This compound gear is the middle stage in each of a floor robot's five gearboxes and turns freely on a fixed 2 mm steel pin. On one side, 17.4 mm away, an acetal pinion of module 0.6 with 12 teeth and +0.3 profile shift drives it at z 5.2 to 9.4; on the other it drives an acetal gear of module 0.8 and −0.3 shift at z 9.8 to 14.8, which has 44 teeth at 22.4 mm in two boxes and 38 teeth at 20 mm in three, with at most 0.9 N m on the 44-tooth gear. Thrust bosses 4.2 mm across at z 5.45 and 4.4 mm across at z 14.95 hold it endways, the wheel that carries the driving pinion turns just below z 5.2, and the year's need is 300,000.

The centre distances settle the teeth: 2 × 17.4 / 0.6 − 12 = 46 on the wheel, and 2 × 22.4 / 0.8 − 44 = 12 on the pinion, which also suits the 38-tooth gear at 20 mm. Twelve teeth would be undercut at 20°, so the pinion gets +0.3 of shift and the wheel −0.3, matching their mates.

The worst tangential tooth force is 0.9 / 0.0176 = 51 N, shared over 5 mm of face. Both mates are acetal, so I mould this gear in PA6; unlike plastics wear each other less.

The wheel is 3.8 mm wide and the pinion 5.4 mm, 9.2 mm in all, which leaves 0.3 mm of end play. The bore is 2.12 mm. A recess 1.8 mm deep in the wheel's face leaves a 2 mm web and a rim of about the same thickness, so it shrinks evenly and stays round. The gate goes on the pinion's end, outside the thrust boss.

The model, in build123d:

```python
"""Second gear."""

from math import acos, copysign, cos, degrees, pi, radians, sin, tan
from build123d import *

DRAFT = 0.5
LEAD_IN = 0.3
BACKLASH = 0.12  # of the module, off each gear's teeth
SECOND_WHEEL = (0.6, 46, -0.3)
LAST_PINION = (0.8, 12, 0.3)
LAYER_2 = (5.6, 9.4)
LAYER_3 = (9.8, 14.8)
GEAR_PIN = 2


def polar(r, angle, about=(0, 0)):
    return about[0] + r * cos(radians(angle)), about[1] + r * sin(radians(angle))


def discs(d, *points):
    with BuildSketch() as sketch:
        with Locations(*(points or [(0, 0)])):
            Circle(d / 2)
    return sketch.sketch


def outline(points, r=0):
    """A polygon with corners of radius r; a third number in a point is that corner's own radius."""
    area = sum(a[0] * b[1] - a[1] * b[0] for a, b in zip(points, [*points[1:], points[0]]))
    with BuildSketch() as sketch:
        Polygon(*[p[:2] for p in (points if area > 0 else points[::-1])], align=None)
        for p in points:
            if radius := (p[2] if len(p) > 2 else r):
                fillet(sketch.vertices().sort_by_distance((p[0], p[1], 0))[0], radius)
    return sketch.sketch


def spur(module, teeth, shift):
    """Involute teeth of 20 degrees, one of them on +x."""
    pitch, alpha = module * teeth / 2, radians(20)
    base, root, tip = pitch * cos(alpha), pitch - module * (1.25 - shift), pitch + module * (0.9 + shift)
    involute = lambda a: tan(a) - a
    half = lambda r: degrees((pi / 2 + 2 * shift * tan(alpha) - BACKLASH) / teeth + involute(alpha) - involute(acos(min(base / r, 1))))
    foot = max(base, root)
    radii = (foot, (foot + tip) / 2, tip)
    edges = []
    for k in range(teeth):
        middle, following = 360 * k / teeth, 360 * (k + 1) / teeth
        rise = [polar(r, middle - half(r)) for r in radii]
        fall = [polar(r, middle + half(r)) for r in radii[::-1]]
        gap = [polar(root, middle + half(foot)), polar(root, following - half(foot))]
        gap = [fall[-1], *gap, polar(foot, following - half(foot))] if base > root else gap
        edges += [Edge.make_three_point_arc(*rise), Edge.make_line(rise[-1], fall[0]), Edge.make_three_point_arc(*fall)]
        edges += [Edge.make_line(a, b) for a, b in zip(gap, gap[1:])]
    return Face(Wire(edges))


def edges_at(shape, z):
    return shape.edges().filter_by(lambda edge: all(abs((edge @ t).Z - z) < 1e-4 for t in (0, 0.5, 1)))


def prisms(outlines, z0, z1, draft=0, on=Plane.XY, root=0, tip=0):
    """Solids of the outlines from z0 to z1; they narrow on the way by the draft. root and tip: the radii of fillets round each end."""
    solids = []
    for face in [f for o in (outlines if isinstance(outlines, list) else [outlines]) for f in o.faces()]:
        solid = Solid.extrude(Pos(0, 0, z0) * face, (0, 0, z1 - z0))
        if draft:
            sides = [f for f in solid.faces() if abs(f.normal_at().Z) < 0.01]
            solid = solid.draft(sides, Plane((0, 0, z0), z_dir=(0, 0, z1 - z0)), draft)
        if tip:
            solid = solid.fillet(tip, edges_at(solid, z1))
        if root:
            around = solid.bounding_box()
            ground = Solid.extrude(Face.make_rect(2 * around.diagonal, 2 * around.diagonal, Plane((around.center().X, around.center().Y, z0))), (0, 0, z0 - z1))
            standing = solid + ground
            solid = (standing.fillet(root, edges_at(standing, z0) - ground.edges()) - ground).solid()
        solids.append(on * solid)
    return solids


def revolved(profile):
    """A solid of revolution about z, from a profile of (r, z) or (r, z, corner radius)."""
    return Solid.revolve(Plane.XZ * outline(profile).face(), 360, Axis.Z)


def pad(outlines, z0, z1, draft=DRAFT, on=Plane.XY, **fillets):
    """Extrudes from the root at z0 to the free end at z1."""
    add(prisms(outlines, z0, z1, draft, on, **fillets))


def pocket(outlines, z0, z1, draft=DRAFT, on=Plane.XY, corner=0):
    """Cuts from the mouth at z0 to the floor at z1."""
    add(prisms(outlines, z0, z1, draft, on, tip=corner), mode=Mode.SUBTRACT)


def plate(outlines, z0, z1, on=Plane.XY):
    pad(outlines, z0, z1, 0, on)


def turned(profile, points=((0, 0),), mode=Mode.ADD, on=Plane.XY):
    solid = revolved(profile)
    add([on * (Pos(*p) * solid) for p in points], mode=mode)


def bore(d, z0, z1, points=((0, 0),), lead=LEAD_IN, on=Plane.XY, draft=0):
    """A hole from its mouth at z0, with a lead-in chamfer; if drafted, it has its size half way down."""
    inward, taper = copysign(lead, z1 - z0), abs(z1 - z0) / 2 * tan(radians(draft))
    turned([(0, z0), (d / 2 + lead, z0), (d / 2 + taper, z0 + inward), (d / 2 - taper, z1), (0, z1)], points, Mode.SUBTRACT, on)


with BuildPart() as part:
    plate(spur(*SECOND_WHEEL), *LAYER_2)
    pocket(discs(22) - discs(5.6), LAYER_2[0], LAYER_2[0] + 1.8, 0)
    plate(spur(*LAST_PINION), LAYER_2[1], LAYER_3[1])
    bore(GEAR_PIN + 0.12, LAYER_2[0], LAYER_3[1], lead=0.2)

result = part.part
```
